This cover closes the gap round a drone's tilting camera and limits its travel; 60,000 a year. Axes: x across, y rearward, z above ground; mm.

- Camera: pivot at y -36, z 26.6, inside a ball of 8 radius. A barrel 10.4 across points forward and tilts by hand from 3° up to 60° down.
- Opening in the nose: an ellipse 21.8 wide, from (y -50, z 34.3) to (y -35, z 13).
- Two 1.8 pegs on the nose at x ±6.5, y -49.75, z 43, pointing rearward and 4.4° upward. Tabs behind leave 1.2 for this part.
- Trunnion bosses beside the ball: 5.4 across, from x ±8.5 outward. They can take a push.
- Fingers press on it when they set the camera.
- No sight into the body at any tilt.

The camera swings through 63°, so the cover is a dome with a slot. A shell of 30 mm radius and 1 mm wall fills the ellipse with 0.15 mm to spare. The slot is 10.8 mm wide, and its ends are bored to 10.5 mm at 3° up and 60° down. The barrel stops there against a matching curve, not a corner.

At the lower end the barrel points steeply out of the chin. A scoop with two cheeks runs in toward the ball there and closes the view inside.

The slot's upper part needs a screen too. Without one, and with the camera 60° down, an eye more than 11° below level looks over the ball into the body, through a gap of 2.95 mm at 30°; from well to one side it looks past the ball too. So the cheeks run on up the slot's sides and meet in a hood over its top, 1 mm thick and reaching in to 8.4 mm from the pivot, which is 0.4 mm off the ball. The ball needs that crack to turn in, and an eye in line with it still sees a hairline, as at the scoop.

The hood's inside widens toward the ball. It leaves the mould with the core, and a level barrel passes it when the nose is pushed on over the camera.

An ear 1.2 mm thick pushes onto the two pegs with a light grip, and the tabs behind then trap it. That holds only the top, so two feet reach back to within 0.2 mm of the trunnion bosses and pass on a finger's push.

It is moulded in ABS and drawn along the pegs, which forms slot, scoop and hood without a slide.

The part in CadQuery (millimetres):

```python
"""Camera bezel. The black dome in the nose's opening; the ends of its slot are the camera's stops."""

import math
import cadquery as cq

WALL = 1.0
DRAFT = 0.6
GRIP = 0.06  # twice the ear's interference on its pegs; the ear is then shut in
PLAY = 0.2  # of a moulded spigot or slot
PEG_D = 1.8
SHELL_TILT = 4.4  # degrees; the pegs and the mould's draw follow this slope
NOSE_SEAT = (-49.75, 43)
NOSE_PEG_X = 6.5
EAR = 1.2
RECESS_RINGS = [((-68.2, 36.6), (-37.9, 10.9), 15.2), ((-55, 34.7), (-36.3, 12.7), 11.7), ((-50, 34.3), (-35, 13), 10.9)]
BEZEL_R, BEZEL_RISE, SCOOP_FROM = 30, 3.1, 6.5
PIVOT_Y, PIVOT_Z, TILT_RANGE = -36, 26.6, (-3, 60)
BARREL_D = 10.4
BALL_R, BALL_GAP = 8, 0.4  # the camera's ball, and the room that the hood leaves it to turn
COLLAR_X = 8.3
TRUNNION_BOSS_D = 5.4


def tan(degrees):
    return math.tan(math.radians(degrees))


def polar(radius, degrees):
    return radius * math.cos(math.radians(degrees)), radius * math.sin(math.radians(degrees))


def mirrored(points):
    """A whole outline from its half at u > 0."""
    return [*points, *((-u, v) for u, v in reversed(points))]


NOSE = cq.Plane(origin=(0, *NOSE_SEAT), xDir=(1, 0, 0), normal=(0, -1, -tan(SHELL_TILT)))  # (x, up), with its normal forward
PIVOT = cq.Vector(0, PIVOT_Y, PIVOT_Z)


def bezel_ball(inset=0.0):
    top, bottom = (cq.Vector(0, *p) for p in RECESS_RINGS[-1][:2])
    outward = cq.Vector(1, 0, 0).cross(top - bottom).normalized()
    return cq.Workplane("XY").sphere(BEZEL_R - inset).translate((top + bottom) * 0.5 + outward * (BEZEL_RISE - BEZEL_R))


def tilted(body, tilt):
    """A body drawn about the origin, tilted and set on the camera's pivot."""
    return body.rotate((0, 0, 0), (1, 0, 0), tilt).translate(PIVOT)


(top, bottom, half), r = RECESS_RINGS[-1], BARREL_D / 2 + 0.05
high, low = (NOSE.toLocalCoords(cq.Vector(0, *p)) for p in (top, bottom))
pivot = NOSE.toLocalCoords(PIVOT)

bezel = (
    cq.Workplane(NOSE)
    .workplane(offset=low.z - 0.3)
    .center(0, (high.y + low.y) / 2)
    .ellipse(half - 0.15, (high.y - low.y) / 2 - 0.15)
    .extrude(22)
    .intersect(bezel_ball())
    .cut(bezel_ball(WALL))
)

# Its ear is pushed on the nose's two pegs, and the tabs behind shut it in
ear = mirrored([(3.2, high.y - 2.3), (3.2, -4.5), (NOSE_PEG_X + 2.3, -2.3), (NOSE_PEG_X + 2.3, 2.3)])
ear_sketch = cq.Sketch().polygon([*ear, ear[0]]).vertices(">X or <X").fillet(1)
bezel = bezel.union(cq.Workplane(NOSE).placeSketch(ear_sketch).extrude(-EAR))
pegs = (
    cq.Workplane(NOSE)
    .workplane(offset=1)
    .pushPoints([(-NOSE_PEG_X, 0), (NOSE_PEG_X, 0)])
    .circle((PEG_D - GRIP / 2) / 2)
    .extrude(-3)
)
bezel = bezel.cut(pegs)

# Two feet pass a push on the dome to the trunnion bosses
for way in (1, -1):
    foot = (
        cq.Workplane(NOSE)
        .center(way * (COLLAR_X + 1), pivot.y)
        .rect(1.2, 2.6)
        .extrude(pivot.z + TRUNNION_BOSS_D / 2 + PLAY, taper=DRAFT)
    )
    bezel = bezel.union(foot.intersect(bezel_ball(WALL / 2)))

# The scoop at the slot's lower end runs in to the ball, between two cheeks
outer, cheek = r + 1.2, [(0, 0), polar(14, 180), polar(14, 180 - TILT_RANGE[1])]
trough = (
    cq.Workplane("XZ")
    .moveTo(-outer, 0)
    .threePointArc((0, -outer), (outer, 0))
    .close()
    .extrude(14)
    .union(cq.Workplane("YZ").polyline(cheek).close().extrude(outer, both=True))
    .translate((0, -SCOOP_FROM, 0))
)
bezel = bezel.union(tilted(trough, TILT_RANGE[1]).intersect(bezel_ball(WALL / 2)))


# The cheeks run on up the slot's sides to a hood over its top; its inside widens toward the ball, to leave with the mould's core
def arch(half, depth, h0, h1):
    """An arch over the pivot from h0 to h1 along the nose's normal; it narrows toward h1."""
    return (
        cq.Workplane(NOSE)
        .workplane(offset=h0)
        .moveTo(half, pivot.y - depth)
        .lineTo(half, pivot.y + 1.5)
        .threePointArc((0, pivot.y + 1.5 + half), (-half, pivot.y + 1.5))
        .lineTo(-half, pivot.y - depth)
        .close()
        .extrude(h1 - h0, taper=DRAFT)
    )


hood = (
    arch(r + 1.35, 5.8, 1, pivot.z + 3.5)
    .cut(arch(r + 0.35, 6.8, pivot.z + 3, 2))
    .intersect(bezel_ball(WALL / 2))
    .cut(cq.Workplane("XY").sphere(BALL_R + BALL_GAP).translate(PIVOT))
)
bezel = bezel.union(hood)

for tilt in TILT_RANGE:
    bezel = bezel.cut(tilted(cq.Workplane("XZ").circle(r).extrude(20), tilt))
slot = (
    cq.Workplane("YZ")
    .polyline([(0, 0), *(polar(20, 180 + tilt) for tilt in TILT_RANGE)])
    .close()
    .extrude(r + 0.15, both=True)
    .translate(PIVOT)
)
bezel = bezel.cut(slot)

result = bezel
```
